Make the shell that a motor's power plug locks onto. Datum: the connector's front face, plus toward the plug; angles from the plug's key, counter-clockwise as seen from the plug.

- Connector: an M36 x 1.5 thread, 8 deep. An O-ring on the face lies within 40.2 diameter.
- Plug: its ring fits over 46 diameter and has three pins for tracks 2.5 wide with a right-hand lead of 18, locked at +22 and at 25, 145 and 265 degrees. The plug's seal pulls each pin back into a pocket there. The nose fits a 37 bore, with a key for a keyway 4 wide to radius 20. The mouth is at +33.
- Insulator: a disc 36.75 across, 3 thick, seated at +2, with a key of the same position. A 1.5 mm snap ring for a 37 bore holds it. Its rear needs a 30 bore.

The shell is earthed through the connector and sees coolant. 3,000 a year.

Threads, bores and grooves share one axis, so the shell is turned from brass tube. C360 cuts cleanly and conducts to earth; nickel plating protects it.

A spigot with the M36 thread screws in until the 46 shoulder meets the face and covers the O-ring. Inside, the bore steps from 30 to 37 at +2 as the insulator's seat, with the snap ring's groove directly above the disc.

One keyway, 4 wide to radius 20, runs from mouth to seat. It guides the plug and clocks the insulator, so the two cannot disagree. A 40.4 relief at the seat lets the slotting tool run out.

Three tracks, 1.5 deep, wind down to +22, each ending in a drilled 3.5 mm pocket that catches the pin. Where a track crosses the keyway, 1.4 mm of wall remains at the keyway's corners.

The part in FreeCAD (millimetres):

```python
"""Receptacle shell."""

import math
import FreeCAD as App
import Part
from FreeCAD import Vector

LEAD_IN = 0.5
NOSE_WALL = 8
SHELL_D, SHELL_L = 46, 33
SHELL_THREAD = 36
SHELL_BORE = 30
SHELL_MOUTH = 37
INSERT_Z = 2
BAYONET_STARTS, BAYONET_LEAD, BAYONET_W, BAYONET_DEPTH, BAYONET_Z, BAYONET_ANGLE = 3, 18, 2.5, 1.5, 22, 25
DETENT_D, DETENT_LIFT, DETENT_POINT = 3.5, 0.15, 118  # the plug's seal draws each pin of its ring 0.5 into this pocket at the ramp's end
MOUTH_KEY_W, MOUTH_KEY_R, KEY_RELIEF_D, KEY_RELIEF_W = 4, 20, 40.4, 1.5
INSERT_T = 3
SNAP_RING_T = 1.5
SNAP_GROOVE_D = 38.2


def corners_of(x, y):
    return [(x, y), (-x, y), (-x, -y), (x, -y)]


def slope(length, angle):
    return length * math.tan(math.radians(angle))


def outline(points):
    """A closed wire through corners (x, z) on the XZ plane."""
    return Part.makePolygon([Vector(x, 0, z) for x, z in points + points[:1]])


def turned(points):
    """Revolves a section of (radius, z) corners about z."""
    return Part.Face(outline(points)).revolve(Vector(0, 0, 0), Vector(0, 0, 1), 360)


def ring(bore, outside, z0, z1):
    return turned([(bore / 2, z0), (outside / 2, z0), (outside / 2, z1), (bore / 2, z1)])


SHELL_RELIEF_W, SHELL_RELIEF_D = 2.5, 33.7
SHELL_OUTSIDE = [(SHELL_THREAD / 2 - 1, -NOSE_WALL), (SHELL_THREAD / 2, 1 - NOSE_WALL), (SHELL_THREAD / 2, 0), (SHELL_D / 2, 0), (SHELL_D / 2, SHELL_L - LEAD_IN), (SHELL_D / 2 - LEAD_IN, SHELL_L)]
SNAP_Z = INSERT_Z + INSERT_T
SNAP_GROOVE = (SNAP_Z, SNAP_Z + SNAP_RING_T + 0.1)
SHELL_INSIDE = [(SHELL_MOUTH / 2 + 1, SHELL_L), (SHELL_MOUTH / 2, SHELL_L - 1), (SHELL_MOUTH / 2, INSERT_Z), (SHELL_BORE / 2, INSERT_Z), (SHELL_BORE / 2, -NOSE_WALL)]
RAMP_ENDS = [BAYONET_ANGLE + 360 * k / BAYONET_STARTS for k in range(BAYONET_STARTS)]
DETENT_Z, DETENT_DEPTH = BAYONET_Z + DETENT_LIFT, BAYONET_DEPTH + slope(DETENT_D / 2, 90 - DETENT_POINT / 2)

r = SHELL_D / 2
shell = turned(SHELL_OUTSIDE + SHELL_INSIDE)
shell = shell.cut(ring(SHELL_RELIEF_D, SHELL_D, -SHELL_RELIEF_W, 0))
shell = shell.cut(ring(SHELL_BORE, SNAP_GROOVE_D, *SNAP_GROOVE))
shell = shell.cut(ring(SHELL_BORE, KEY_RELIEF_D, INSERT_Z, INSERT_Z + KEY_RELIEF_W))
shell = shell.cut(Part.makeBox(MOUTH_KEY_R, MOUTH_KEY_W, SHELL_L, Vector(0, -MOUTH_KEY_W / 2, INSERT_Z)))
shell = shell.removeSplitter()

# Three bayonet ramps, each ending in its detent
section = outline([(r - BAYONET_DEPTH / 2 + 1 + x, BAYONET_Z + z) for x, z in corners_of(BAYONET_DEPTH / 2 + 1, BAYONET_W / 2)])
path = Part.makeHelix(BAYONET_LEAD, SHELL_L - BAYONET_Z + BAYONET_W, r)
path.translate(Vector(0, 0, BAYONET_Z))
ramp = Part.Wire(path.Edges).makePipeShell([section], True, True)
detent = Part.Face(outline([(r - DETENT_DEPTH, DETENT_Z), (r - BAYONET_DEPTH, DETENT_Z + DETENT_D / 2), (r + 1, DETENT_Z + DETENT_D / 2), (r + 1, DETENT_Z)]))
detent = detent.revolve(Vector(0, 0, DETENT_Z), Vector(1, 0, 0), 360)
for tool in (ramp, detent):
    for a in RAMP_ENDS:
        shell = shell.cut(tool.rotated(Vector(0, 0, 0), Vector(0, 0, 1), a))

result = shell
Part.show(result)
```
